- Covers the lower front of an autosampler round its turning vial tray, and leads spilt solvent (water, methanol, acetonitrile, ethanol) to a drain.
- Datum: tray axis and the cover's top face; x right, y rearward, depths down.
- Tray plate: 249 mm across, underside at 25 mm. Pegs at 122 mm radius reach 30 mm deep. Vial segments overhang to 129 mm radius, 1 mm above the top face.
- Bearing housing on the axis: 30 mm across, top at 33 mm.
- Steel bridge at 51 mm carries the cover: 3.6 mm holes at x ±90, y ±70; a 16 mm opening for the drain at (-15, -117), where a hose of 5 mm bore goes on.
- Wash cup at (0, 147): 17.8 mm stem, 20 mm head, retaining clip 8.2 mm under the head. An 8 mm hose passes at (50, 177).
- Plinth's edge at 93.5 mm. Housing 280 mm wide; bulkhead at y 203; from y 83 a flange reaches in to x 131.
- 400 a year.

One moulding makes skirt, deck and well without a seam that could leak. PP bears all four solvents. Walls are 3 mm, with 0.6° of draft.

The well is 253 mm across at the top, so the segments' rim reaches 2.5 mm past its edge and covers the gap. Its floor falls 1°, about 2 mm from the axis to the drain. At the high side it still clears the pegs by 1.4 mm. The spout is 6 mm outside, so a hose of 5 mm bore grips it.

The bearings need an opening in the middle of a wet floor. A collar about 6.5 mm high stands round it and ends 2 mm under the tray plate, so liquid on the floor runs to the drain and not into the bearings.

Four bosses stand on the bridge. Their screw holes are blind, so no screw pierces the well. Round the wash cup the deck is thickened to 8 mm, which leaves the clip 0.2 mm of play. The right rear corner steps in to x 130.4 to clear the flange.

The model, in FreeCAD:

```python
"""Surround. The origin is at bench level under the middle of the front, z up: the tray's axis is at y 153 and the top face at z 137."""

from math import atan, degrees, radians, tan
import FreeCAD as App
import Part
from FreeCAD import Vector

HALF = 140
CHASSIS = 1.5
WALL = 3
DRAFT = 0.6
SKIRT = 44
DECK = 137
PLINTH_HALF = 130
CABINET = 236
BULKHEAD = 356
NOZZLE_X = 15
DRIP_DRAIN = (50, 330)
HOOD_BACK = BULKHEAD - 1.4
TRAY_Y = 153
CARRIER = 115
WELL_R, WELL_FLOOR, WELL_FALL, DRAIN, DRAIN_END = 126.5, 103.5, 1, (-NOZZLE_X, 36), 77  # the floor falls 1 degree to the drain
WELL_PLANE = App.Placement(
    Vector(0, TRAY_Y, WELL_FLOOR),
    App.Rotation(Vector(0, 0, 1), degrees(atan(DRAIN[0] / (TRAY_Y - DRAIN[1]))))
    * App.Rotation(Vector(1, 0, 0), WELL_FALL))
BRIDGE = 86
NEEDLE_Y = 300
UP, DOWN = Vector(0, 0, 1), Vector(0, 0, -1)
TAPER = tan(radians(DRAFT))

WELL_SCREWS = [Vector(x, TRAY_Y + y, BRIDGE - CHASSIS) for x in (-90, 90) for y in (-70, 70)]


def drill(part, points, d, way, depth=8):
    return part.cut([Part.makeCylinder(d / 2, depth, p, way) for p in points])


def along_x(start, end, points):
    """A prism from a profile of (y, z) points."""
    profile = [Vector(start, y, z) for y, z in points]
    return Part.Face(Part.makePolygon(profile + profile[:1])).extrude(Vector(end - start, 0, 0))


def along_y(start, end, points):
    """A prism from a profile of (x, z) points."""
    profile = [Vector(x, start, z) for x, z in points]
    return Part.Face(Part.makePolygon(profile + profile[:1])).extrude(Vector(0, end - start, 0))


def surround_body(inset):
    front, side, notch = inset, HALF - inset, PLINTH_HALF + 0.4 - inset
    step, back = CABINET - 0.4 - inset, HOOD_BACK - inset
    top = DECK - inset
    lean = (top - SKIRT) * TAPER
    corner = Vector(notch, step, SKIRT)

    body = along_y(front, back, [(-side, SKIRT), (side, SKIRT), (side - lean, top), (-side + lean, top)])
    body = body.common(along_x(-side, side, [(front, SKIRT), (back, SKIRT), (back - lean, top), (front + lean, top)]))

    # the notch leans back on both sides, with a cone round its inner corner
    body = body.cut([
        along_y(step, back + 1, [(notch, SKIRT), (side + 1, SKIRT), (side + 1, top), (notch - lean, top)]),
        along_x(notch, side + 1, [(step, SKIRT), (back + 1, SKIRT), (back + 1, top), (step - lean, top)]),
        Part.makeCone(0, lean, top - SKIRT, corner, UP, 90).rotated(corner, UP, 180),
    ]).removeSplitter()

    # the rim and the upright edges, but not the smooth seams of the inner corner
    edges = [e for e in body.Edges
             if any(v.Z > SKIRT + 1 for v in e.Vertexes)
             and all(v.Point.distanceToPoint(corner) > 0.01 for v in e.Vertexes)]
    return body.makeFillet(1 if inset else 3, edges)


def well(wall):
    """The room in the well, or that with its wall."""
    room = Part.makeCone(WELL_R + wall - (DECK - BRIDGE) * TAPER, WELL_R + wall, DECK - BRIDGE,
                         Vector(0, TRAY_Y, BRIDGE))
    above = Part.makeBox(400, 400, 100, Vector(-200, -200, -wall))
    return room.common(above.transformed(WELL_PLANE.toMatrix()))


collar = CARRIER - 5
surround = surround_body(0).cut(surround_body(WALL))

posts = [Part.makeCone(3.1, 3.4, WELL_FLOOR - BRIDGE, Vector(p.x, p.y, BRIDGE)) for p in WELL_SCREWS]
drain = Vector(*DRAIN, DRAIN_END)
spout = Part.makeCone(3, 3.25, WELL_FLOOR - DRAIN_END, drain)
surround = surround.fuse([well(WALL), spout] + posts).removeSplitter()
surround = surround.cut(Part.makeCone(1.6, 1.85, WELL_FLOOR - DRAIN_END, drain))
surround = surround.cut(well(0))

# a collar keeps spills off the bearings
surround = surround.fuse(Part.makeCone(19.5, 19, collar - WELL_FLOOR + 1,
                                       Vector(0, TRAY_Y, WELL_FLOOR - 1))).removeSplitter()
surround = surround.cut(Part.makeCone(16.5, 17, collar - WELL_FLOOR + WALL + 1,
                                      Vector(0, TRAY_Y, WELL_FLOOR - WALL - 1)))

surround = drill(surround, WELL_SCREWS, 2.4, UP, 14)
surround = surround.fuse(Part.makeCone(11, 11.1, 5, Vector(0, NEEDLE_Y, DECK - WALL - 5))).removeSplitter()
surround = drill(surround, [Vector(0, NEEDLE_Y, DECK)], 18, DOWN)
surround = drill(surround, [Vector(*DRIP_DRAIN, DECK)], 10, DOWN)

result = surround.removeSplitter()
Part.show(result)
```
